A hand lever locks the folding arm of a spraying drone, and must neither rattle nor lift in flight. This part sits inside the lever and presses on a fixed lug. From the lever's pivot, with the lever shut, the lug's face is 47.7 mm away, nearly upright, with a 6 mm round dimple 3 mm below pivot height; the dimple is conical and 2.1 mm deep. The part bears on the lever's sloping inner roof, which runs from 48.7 mm out and 2.9 up to 56.6 mm out and 6.5 down, in a channel 10 mm wide. The lever should open by hand at 2 to 4 N m, wet or dry. Production is 20,000 a year, for use among water, dust and farm chemicals.

One piece of rubber can do both jobs: preload the lever and hold it down. I fill the wedge between roof and lug with an EPDM block 8 mm wide, which leaves about 1 mm on each side for the rubber to bulge. EPDM stands up to water and sun. Oils and petroleum solvents, which some farm chemicals contain, swell it and would change the lever's effort, so splashes must be rinsed off after work and a swollen block replaced.

The block's front face stands 0.4 mm past the lug's face, so closing the lever squeezes it and takes up the play. Its back follows the roof's slope and is glued there.

For the hold-down, a blunt conical nose 5.6 mm wide stands 1.3 mm out of the front face, opposite the dimple. It reaches 1.7 mm into the 2.1 mm dimple, so it does not bottom. At 47 mm from the pivot, 2 N m means about 43 N at the nose; the actual effort, wet and dry, has to be tested.

The shape is a plain prism with a cone, and compression moulding makes it without inserts.

The part in CadQuery (millimetres):

```python
"""Latch buffer. Sits in the lever's channel and is squeezed against the fixed lug: it draws the folding arm shut, and its nose snaps into the lug's dimple to keep the lever down.

The lever's pivot runs along x at y = 20, z = 38; out from the pivot is -y, and up is +z."""

import math
import cadquery as cq

CATCH_Y = -22
DETENT_D, DETENT_Y, DETENT_Z = 6, CATCH_Y - 5.7, 35  # the dimple in the fixed lug that holds the lever down


def tan(degrees):
    return math.tan(math.radians(degrees))


BUFFER_FACE = DETENT_Y + 0.4
LATCH_BUFFER = [(BUFFER_FACE, 39.5), (-28.7, 40.9), (-36.6, 31.5), (BUFFER_FACE, 31.5)]

nose_r = (DETENT_D - 0.4) / 2
nose = (
    cq.Workplane("XY", origin=(0, 0, DETENT_Z))
    .polyline([
        (0, BUFFER_FACE),
        (nose_r, BUFFER_FACE),
        (nose_r - 1.3 * tan(58), BUFFER_FACE + 1.3),
        (0, BUFFER_FACE + 1.3),
    ])
    .close()
    .revolve(360, (0, 0, 0), (0, 1, 0))
)

buffer = cq.Workplane("YZ").polyline(LATCH_BUFFER).close().extrude(4, both=True).union(nose)

result = buffer
```
